Two cameras ride in a holder ahead of a small quadcopter's main plate, and this part carries the holder. Datum: the aircraft's middle on the plate's top, x left, y aft, z up.

- Plate: M2 holes at (±12.5, −28.7). It supports the part as far as y = −36 at x = ±11.5 to ±14.8.
- The holder is 23.6 mm wide and leans 6° aft. It must drop in from above.
- Each side of the holder has a raised key, 0.8 mm high and 5 mm wide at its foot. Its flanks slope in by 30°, to 4.1 mm at the crown. The key's end centres are at (y −47.5, z 4.5) and (y −48.2, z −2.0), and an M2 screw passes through each.
- Under the holder's sides, the propeller guards lie below z = −11 mm.
- Load: 10 N forward in a crash, 38 mm above the plate.
- Quantity: 2,000 a year.

The holder drops between two arms, so the part is a U: a bridge screwed to the plate and an arm on each side.

It is sintered in PA12, which is tough and needs no mould at this volume. It is built flat, so the layers run along the arms and bending doesn't pull them apart.

- **Arms:** 2.85 mm thick, with 0.15 mm of play to the holder's plain sides. At the keys there is none: their crowns just touch the grooves' floors, so the screws clamp there without bending the arms. Just ahead of the plate, at y = −38, they are about 7.6 mm high. The crash load gives 10 × 34 / 2 = 170 N·mm on each, or about 6 MPa, against a strength of about 45.
- **Grooves:** 5.1 mm wide at the arms' faces, where the sloping keys are 4.8 mm, and open at the top. The keys slide down to the closed end, which lines up the screw holes.
- **Bridge:** 6.8 mm high over the two plate screws. The arms bear on the plate ahead of those screws, which resists tipping forward.
- **Edges:** the arms' outer upper edges are rounded by 0.9 mm.

CAD program (FreeCAD, mm):

```python
"""Nose mount. The origin is 24.5 mm below the brief's datum: the plate's top is at z = 24.5."""

import math
import FreeCAD as App
import Part
from FreeCAD import Vector

PLATE_TOP = 24.5
M2_CLEAR = 2.2
NOSE_SCREW = (12.5, -28.7)
PIVOT_Y = -47.5
PIVOT_Z = 29
LEAN = 6
BAY, CHEEK_T, MOUNT_T, LOCK_DROP = 19.4, 2.1, 3, 6.5          # bay for 19 mm cameras
PLAY = 0.15
CLAMP_PAD_D = 5
KEY_H, KEY_DRAFT = 0.8, 30                                    # the cradle's keys drop into grooves of the mount
CRADLE_X = BAY / 2 + CHEEK_T
MOUNT_X, MOUNT_TOP, MOUNT_BLEND = CRADLE_X + MOUNT_T, 31.3, 0.9
MOUNT_SIDE = [(-24, PLATE_TOP, 0), (-24, MOUNT_TOP, 1.2), (-32, MOUNT_TOP, 20), (-50, 33.6, 1.5), (-53.6, 19, 1.5), (-46, 18.2, 3), (-38, PLATE_TOP, 2)]
MOUNT_PLAN = [(15.8, -24, 4.5), (15.8, -31, 6), (MOUNT_X, -38, 6), (MOUNT_X, -55, 0), (CRADLE_X + PLAY, -55, 0), (CRADLE_X + PLAY, -31, 1.5)]


def outline(corners):
    """A face from corners (x, y) or (x, y, radius)."""
    points, runs = [Vector(c[0], c[1], 0) for c in corners], []
    for k, corner in enumerate(corners):
        p, radius = points[k], corner[2] if len(corner) > 2 else 0
        a, b = (points[k - 1] - p).normalize(), (points[(k + 1) % len(points)] - p).normalize()
        half = a.getAngle(b) / 2
        reach = radius / math.tan(half)
        runs.append([p + a * reach, p + (a + b).normalize() * (radius / math.sin(half) - radius), p + b * reach] if radius else [p])
    edges = []
    for run, following in zip(runs, runs[1:] + runs[:1]):
        edges += [Part.Arc(*run).toShape()] if len(run) > 1 else []
        edges += [Part.makeLine(run[-1], following[0])] if (run[-1] - following[0]).Length > 1e-6 else []
    return Part.Face(Part.Wire(edges))


def both_sides(half):
    """The corners of a half, and those of its mirror image."""
    return [*half, *((-x, *rest) for x, *rest in reversed(half) if x)]


NOSE_HOLES = both_sides([NOSE_SCREW])
LOCK_AT = (PIVOT_Y - LOCK_DROP * math.sin(math.radians(LEAN)), PIVOT_Z - LOCK_DROP * math.cos(math.radians(LEAN)))


def slot(x, radius, bottom, top):
    """An upright slot across the x axis, with its end centres at bottom and top."""
    return Part.Wire([
        Part.Arc(Vector(x, radius, top), Vector(x, 0, top + radius), Vector(x, -radius, top)).toShape(),
        Part.makeLine(Vector(x, -radius, top), Vector(x, -radius, bottom)),
        Part.Arc(Vector(x, -radius, bottom), Vector(x, 0, bottom - radius), Vector(x, radius, bottom)).toShape(),
        Part.makeLine(Vector(x, radius, bottom), Vector(x, radius, top)),
    ])


def cradle_keys(play=0):
    """A drafted key along both screws of each cheek, or with play the groove that takes it, which runs out at the top."""
    length = LOCK_DROP + (MOUNT_TOP - PLATE_TOP if play else 0)
    radius = CLAMP_PAD_D / 2 + play
    tip_radius = radius - KEY_H * math.tan(math.radians(KEY_DRAFT))
    key = Part.makeLoft([
        slot(CRADLE_X, radius, -LOCK_DROP, length - LOCK_DROP),
        slot(CRADLE_X + KEY_H, tip_radius, -LOCK_DROP, length - LOCK_DROP),
    ], True, True)
    return Part.makeCompound([key, key.mirror(Vector(0, 0, 0), Vector(1, 0, 0))])


CRADLE = App.Placement(Vector(0, PIVOT_Y, PIVOT_Z), App.Rotation(Vector(1, 0, 0), -LEAN))

side = outline(MOUNT_SIDE)
side.Placement = App.Placement(Vector(-2 * MOUNT_X, 0, 0), App.Rotation(Vector(1, 1, 1), 120))  # x to y, y to z
mount = side.extrude(Vector(4 * MOUNT_X, 0, 0))
mount = mount.common(outline(both_sides(MOUNT_PLAN)).extrude(Vector(0, 0, 2 * MOUNT_TOP)))
arm_edges = [e for e in mount.Edges if abs(abs(e.CenterOfMass.x) - MOUNT_X) < 1e-6 and e.CenterOfMass.z > MOUNT_TOP]
mount = mount.makeFillet(MOUNT_BLEND, arm_edges)
mount = mount.cut(cradle_keys(PLAY).transformed(CRADLE.toMatrix()))
for y, z in ((PIVOT_Y, PIVOT_Z), LOCK_AT):
    mount = mount.cut(Part.makeCylinder(M2_CLEAR / 2, 4 * MOUNT_X, Vector(-2 * MOUNT_X, y, z), Vector(1, 0, 0)))
for x, y in NOSE_HOLES:
    mount = mount.cut(Part.makeCylinder(M2_CLEAR / 2, 2 * MOUNT_TOP, Vector(x, y, 0)))

result = mount.removeSplitter()
Part.show(result)
```
